A rim brake arm on a youth bicycle turns on a stud, and this piece carries the stud on the frame's seat stay. Take the stud's axis and the face under its collar as datum. The stud has an M8 x 1.25 thread 9 mm long and a hexagonal collar 11 mm across flats. The stay is a 17 mm aluminium tube; its axis lies 22.5 mm below the face and 8.3 mm outboard of the stud. The return spring's 2.2 mm tail enters the face 5.4 mm deep, 7.1 mm outboard and 7.9 mm toward the wheel axle along the stay. A panic stop pushes the stud outward with 1.1 kN, 16.5 mm above the face, and the pad's 800 N drag adds 24 Nm. Left and right stays each need one: 20,000 a year in the wet.

The piece is welded to an aluminium stay, so it is 6061. One section serves its whole length, which lets the shop saw it from an extrusion in 22 mm slices. The foot is hollowed to the stay's 8.5 mm radius and sits on it without coping.

The two moments, 18 and 24 Nm, act at right angles and make about 30 Nm at the face. The top is therefore 20 mm wide, and the collar bears fully on it. The body leans outboard to reach the stay.

The M8 thread is 11 mm deep, so the stud's 9 mm never bottoms before the collar seats. It is drilled and tapped after welding, when heat can no longer move it. The drill runs on to 13.1 mm, so the inboard side begins to slope only 13 mm below the face, which leaves 2.3 mm of wall there. A slope from 9 mm would leave only 0.3 mm, and a hole slightly out of place would break through.

Two 2.6 mm spring holes, 7 mm deep, lie symmetrically above and below the stud. One of them is always in the right place, so the same boss fits the left stay and the right one.

The model, in FreeCAD:

```python
"""Stay boss."""

from math import asin, atan2, cos, degrees, hypot, radians, sin

import FreeCAD as App
import Part
from FreeCAD import Vector

SIDES = -1, 1  # the two ways along the stay, for the spring holes
TRACK_R = 290
REAR_X, BB_DROP = -439, 65
SEAT_ANGLE = 75.5
SEAT_STAY_PATH = (74.5, 22), (40, 318)
STAY_D = 17
STAY_RISE = 18
STAY_AT = 298
STUD_Y = 40
STUD_COLLAR = 8.5
STUD_THREAD = 9
BUSH_LONG = 16
REAR_ARM_X, BOSS_LONG = 39, 22
PAD_Z = 30
WIRE = 2.2
COIL_R = 8
SPRING_TAIL = 7

# the seat stays' lean from the vertical, in the frame's middle plane
lean = atan2(
    STAY_AT * cos(radians(SEAT_ANGLE)) * -1 - REAR_X,
    STAY_AT * sin(radians(SEAT_ANGLE)) - BB_DROP - STAY_RISE,
)

# the brake's height along the stays, with its pads on the rim
turn = asin((REAR_ARM_X + STAY_RISE * sin(lean)) / TRACK_R)
brake_z = TRACK_R * cos(turn) - STAY_RISE * cos(lean) - PAD_Z

# the stay's centre line at the brake
(start_y, start_z), (knee_y, knee_z) = SEAT_STAY_PATH
stay_y = start_y + (knee_y - start_y) * (brake_z - start_z) / (knee_z - start_z)
STAY_SPLAY = degrees(atan2(start_y - knee_y, knee_z - start_z))

# the tube's radius and its centre as seen from the stud's seat
r = STAY_D / 2
x = (stay_y - STUD_Y) * cos(radians(STAY_SPLAY))
y = BUSH_LONG / 2 + STUD_COLLAR - REAR_ARM_X


def drill(at, profile):
    """A bit with the profile (r, depth), down along -y from a point."""
    points = [at + Vector(radius, -depth, 0) for radius, depth in profile]
    face = Part.Face(Part.makePolygon(points + points[:1]))
    return face.revolve(at, Vector(0, 1, 0), 360)


def hole(at, d, depth):
    return drill(at, [(0, 0), (d / 2, 0), (d / 2, depth), (0, depth + 0.3 * d)])


def tapped(at, d, pitch, depth):
    core = round(d - pitch, 1) / 2
    deep = depth + 1.7 * pitch
    return drill(at, [(0, 0), (d / 2, 0), (d / 2, depth), (core, depth), (core, deep), (0, deep + 0.6 * core)])


def upright_edges(shape, corners):
    """The edges along z that stand on the given (x, y) corners."""
    return [
        edge
        for edge in shape.Edges
        if any(all(hypot(v.X - cx, v.Y - cy) < 1e-5 for v in edge.Vertexes) for cx, cy in corners)
    ]


# the inboard side runs straight down beside the stud's hole, then slopes to the stay
outline = [(-7.5, 0), (-7.5, -13), (x - 0.7 * r, y + 0.3 * r), (x + 0.6 * r, y + 0.5 * r), (12.5, 0)]
points = [Vector(px, py, -BOSS_LONG / 2) for px, py in outline]
boss = Part.Face(Part.makePolygon(points + points[:1])).extrude(Vector(0, 0, BOSS_LONG))
boss = boss.makeFillet(4, upright_edges(boss, [(-7.5, -13)]))
boss = boss.makeFillet(1, upright_edges(boss, [(-7.5, 0), (12.5, 0)]))

# the seat for the tube
tube = Part.makeCylinder(r, 2 * BOSS_LONG, Vector(x, y, -BOSS_LONG))
boss = boss.cut(tube)

# the stud's thread, and a hole for the spring's tail on each side
boss = boss.cut(tapped(Vector(0, 0, 0), 8, 1.25, STUD_THREAD + 2))
tail_r = hypot(COIL_R, SPRING_TAIL)
tail_angle = atan2(SPRING_TAIL, COIL_R) + radians(STAY_SPLAY)
for s in SIDES:
    boss = boss.cut(hole(Vector(tail_r * cos(tail_angle), 0, s * tail_r * sin(tail_angle)), WIRE + 0.4, 7))

result = boss.removeSplitter()
Part.show(result)
```
